- Needed: 300 a year, for the spring-applied brake on an AGV wheel unit. The part is the fixed friction face and carries the rest of the brake.
- Datum: the arm's outer face. The arm has a 40 mm bore and three M5 threads, 11.5 mm deep, on a 90 mm circle at 30°, 150° and 270°.
- Friction disc: linings from 55 to 77 mm in diameter, running at 16 mm from the arm, pressed on with 370 N.
- Toothed hub on the shaft: 22 mm across, turning, from 10 mm outward.
- Brake magnet: its three M5 screws, on the same circle at 90°, 210° and 330°, end 5.3 mm from the arm.
- A dust band with a 102 mm bore fits round the brake.
- Torque 8 N m. A stop from 1.5 m/s with 300 kg brings about 340 J.
- Damp surroundings; no oil.

The linings need a hard, flat face that takes heat, so the ring is turned from C45. It weighs about 0.9 kg; even if all 340 J went into it, it would warm by less than 1 K. Zinc protects it from damp, but the friction face stays bare, because plating would rub off into the linings.

The ring is 102 mm outside, to suit the dust band, and 16 mm thick, which puts the face where the disc runs. The thickness also gives the magnet's screws 10.7 mm of thread. A pilot 3 mm high centres it in the arm's 40 mm bore, and its own 32 mm bore leaves 5 mm round the hub.

The three screws into the arm sit in counterbores 10 mm deep. Their heads stay below the face, and the openings lie 1.7 mm outside the linings. With 6 mm left under each head, an M5 × 16 screw reaches 10 mm into the arm.

The model, in build123d:

```python
"""Brake flange."""

import math
from build123d import *

EDGE = 0.5  # lead-in chamfer
SLIP = 0.04  # clearance of a pilot or a plain bearing, off the shaft
CLEAR = {3: 3.4, 4: 4.5, 5: 5.5, 6: 6.6, 8: 9}
CBORE = {3: 6, 4: 8, 5: 9.5, 6: 11, 8: 14}
ARM_BRAKE_BORE = 40
BRAKE_D, BRAKE_FLANGE_T, BRAKE_PCD = 102, 16, 90  # M5
BRAKE_BORE = 32
BRAKE_PILOT_H = 3
BRAKE_CBORE = 10


def polar(r, angle):
    return (r * math.cos(math.radians(angle)), r * math.sin(math.radians(angle)))


def circle_of(pcd, count, start=0):
    return [polar(pcd / 2, start + 360 * k / count) for k in range(count)]


BRAKE_HOLES, BRAKE_FOOT_HOLES = circle_of(BRAKE_PCD, 3, 90), circle_of(BRAKE_PCD, 3, 30)


def half_section(*corners):
    """Half a turned section. A corner is (diameter, z), or (diameter, z, chamfer); a negative chamfer is a radius."""
    with BuildSketch(Plane.XZ) as section:
        Polygon(*[(c[0] / 2, c[1]) for c in corners], align=None)
        for d, z, size in (c for c in corners if len(c) == 3):
            corner = section.vertices().sort_by_distance((d / 2, z, 0))[0]
            chamfer(corner, size) if size > 0 else fillet(corner, -size)
    return section.sketch


def at(points, z):
    return [(x, y, z) for x, y in points]


pilot = ARM_BRAKE_BORE - SLIP
with BuildPart() as flange:
    revolve(half_section((BRAKE_BORE, -BRAKE_PILOT_H, EDGE), (pilot, -BRAKE_PILOT_H, EDGE), (pilot, 0), (BRAKE_D, 0, EDGE), (BRAKE_D, BRAKE_FLANGE_T, EDGE), (BRAKE_BORE, BRAKE_FLANGE_T, EDGE)), Axis.Z)
    with Locations(*at(BRAKE_FOOT_HOLES, BRAKE_FLANGE_T)):
        CounterBoreHole(CLEAR[5] / 2, CBORE[5] / 2, BRAKE_CBORE)
    with Locations(*BRAKE_HOLES):
        Hole(2.5)

result = flange.part
```
